Between a reel's crank arm and the bearing under it there is a 4.5 mm gap, and this part fills it. A nut above the arm clamps arm, collar and the bearing's inner ring together on a 9.99 mm shaft, so the collar turns with them.

Taking the bearing's outer face as zero: the inner ring is 12.9 mm outside, the bearing 19 mm. The fixed tube that holds it ends flush at zero and is 22.6 mm outside. Neither the tube nor the bearing's shield may be touched. The arm's flat underside is at 4.5 mm.

The hand pushes with up to 120 N, 51.5 mm above the arm's underside, and tries to tilt the arm. Spray should be kept off the bearing. The collar is in plain view.

Two diameters do the work. At the bearing a 12.5 mm neck, 0.5 mm high, touches the inner ring alone. Above it the collar spreads to 22 mm and covers the 19 mm bearing like a small umbrella, 0.5 mm clear of the fixed tube and just inside its outline.

Toward the arm it tapers to 19.5 mm. That gives the arm a broad seat against the tilting moment of 120 N × 51.5 mm = 6.2 Nm.

The bore is 10.05 mm, an easy slide on the shaft; the collar carries no torque by shape, so it needs no flats. All of it can be turned from 6061-T6 bar. Clear anodising keeps the bare aluminium off the steel ring and shaft and leaves it bright.

The model, in CadQuery:

```python
"""Crank collar."""

import cadquery as cq

TUBE_Z = 63.5
ARM_Z = 68
COLLAR = [(10.05, 0), (12.5, 0), (12.5, 0.5), (22, 0.5), (22, 1.5), (19.5, ARM_Z - TUBE_Z), (10.05, ARM_Z - TUBE_Z)]

result = (
    cq.Workplane("XZ")
    .polyline([(d / 2, z) for d, z in COLLAR])
    .close()
    .revolve(360, (0, 0, 0), (0, 1, 0))
)
```
